This part joins a retract's trunnion to its landing strut and gives the strut its forward rake. Measure from the pivot axis, out along the leg.

The trunnion has a 5.03 mm hole from 3.5 to 14.75 mm. Inside that, the 6.97 mm pivot has a 5.2 mm cross hole, and an M3 set screw comes along the pivot from each end. The strut's axis leaves the trunnion's at 19 mm, tilted 8 degrees in the plane of the pivot. The strut's tube begins 5 mm further on, with a 5.03 mm hole 9.5 mm deep and an M3 set screw 5.5 mm below its top, on the side away from the lean.

Bending reaches 3.1 N m at the trunnion's mouth. Left and right legs lean opposite ways, and I'd like one part for both. 6,000 a year.

The holes set the diameter at 5 mm. At the trunnion's mouth 3.1 N m then gives 250 MPa, which would bend mild steel for good, so I take 42CrMo4 bright bar.

It is cut, bent 8 degrees on a 40 mm radius and milled. The bend starts at 16.2 mm, just clear of the trunnion, and ends 2.2 mm before the tube, so both fits are on straight bar.

Each set screw gets a flat 0.4 mm deep and 2.6 mm long with 1 mm run-outs. The flats fix the pin's angle as well as its depth. The two at the pivot are opposite each other, so the pin can be turned half round to lean the other way: one part serves both legs. The inner end stops at 2.9 mm past the axis, inside the pivot. Both ends have 0.6 mm chamfers for assembly.

The part in CadQuery (millimetres):

```python
"""Strut pin."""

import math
import cadquery as cq

RAKE = 8
PIN_D, PIN_BEND_AT, PIN_BEND_R = 5, 19, 40
PIN_END = -2.9
PIN_CHAMFER = 0.6
TUBE_AT = 5  # from the pin's bend
FLAT_AT, FLAT_L, FLAT_R = 2.1, 2.6, 1  # flats for the set screws
CLAMP_AT = 5.5
PIN_DEEP = 9.5

PIN_TANGENT = PIN_BEND_R * math.tan(math.radians(RAKE / 2))
RAKED = (
    cq.Location((0, 0, PIN_BEND_AT))
    * cq.Location((0, 0, 0), (0, 1, 0), -RAKE)
    * cq.Location((0, 0, TUBE_AT))
)  # the tube's top on the pin
PIN_FLATS = [
    cq.Location(),
    cq.Location((0, 0, 0), (0, 0, 1), 180),
    RAKED * cq.Location((0, 0, CLAMP_AT)),
]

bend_end, end = [
    (RAKED * cq.Location((0, 0, z))).toTuple()[0] for z in (PIN_TANGENT - TUBE_AT, PIN_DEEP)
]
path = (
    cq.Workplane("XZ")
    .moveTo(0, PIN_END)
    .lineTo(0, PIN_BEND_AT - PIN_TANGENT)
    .tangentArcPoint((bend_end[0], bend_end[2]), relative=False)
    .lineTo(end[0], end[2])
)
pin = (
    cq.Workplane("XY", origin=(0, 0, PIN_END))
    .circle(PIN_D / 2)
    .sweep(path)
    .faces("%PLANE")
    .edges()
    .chamfer(PIN_CHAMFER)
)

flat = (
    cq.Workplane("XY")
    .box(4, 2 * PIN_D, FLAT_L + 2 * FLAT_R, centered=(False, True, True))
    .edges("|Y")
    .fillet(FLAT_R)
    .translate((FLAT_AT, 0, 0))
)
for place in PIN_FLATS:
    pin = pin.cut(cq.Workplane(obj=flat.val().moved(place)))

result = pin
```
